- When a lifting chain breaks, a catch stops on the column and the carriage lands on two polyurethane buffers. This part passes one buffer's force into the carriage plate.
- Datum: the plate's flat face, 31.75 mm thick, free to be drilled.
- Buffer: its top is 130 x 50 mm, centred 28.6 mm out from the plate, and pushes straight up.
- Force: 45 kN once, in a fall; 7 kN always.
- A sliding support passes 76 mm to one side of the buffer's centre. Above, 80 mm is free.
- It must not loosen over years of small jolts. Painted, indoors.
- Yearly need: 120.

A solid block is the simplest way to turn an upward push into the plate. It is 136 mm long and 57.15 mm deep, so it covers the whole buffer and still clears the sliding support by nearly 8 mm.

The force acts 28.6 mm out from the plate and tries to tip the block: 45 x 28.6 = 1.29 kN m. The 50.8 mm height puts the screws 25.4 mm below the top edge it tips about. They share 1,290 / 25.4 = 51 kN, or 17 kN each. Three M16 screws, 44 mm apart, carry that easily. In shear, each property class 8.8 screw bears about 157 x 480 = 75 kN.

The screws enter from the far side of the plate into blind threads 32 mm deep, two diameters, so no head stands in the buffer's way. The block is sawn from S355 bar and needs only drilling and tapping.

The model, in CadQuery:

```python
"""Buffer abutment. It stands on the carriage plate at z = 0; z points out from the plate, and y is up."""

import cadquery as cq

PITCH = {4: 0.7, 5: 0.8, 6: 1, 8: 1.25, 10: 1.5, 12: 1.75, 16: 2, 20: 2.5, 24: 3}
ABUTMENT_BAR, ABUTMENT_SCREWS = (136, 57.15, 50.8), (-44, 0, 44)


def holes(body, places, diameter, depth):
    return body.pushPoints(places).circle(diameter / 2).cutBlind(depth)


def tapped(body, places, size, depth):
    """Blind threads, drilled two pitches deeper than they are tapped."""
    body = holes(body, places, size, depth)
    return holes(body, places, tap_drill(size), depth + 2 * PITCH[size])


def tap_drill(size):
    return round(size - PITCH[size] + 0.01, 1)


length, depth, height = ABUTMENT_BAR
abutment = cq.Workplane("XY").box(length, height, depth, centered=(True, True, False))
abutment = tapped(abutment, [(u, 0) for u in ABUTMENT_SCREWS], 16, 32)

result = abutment
```
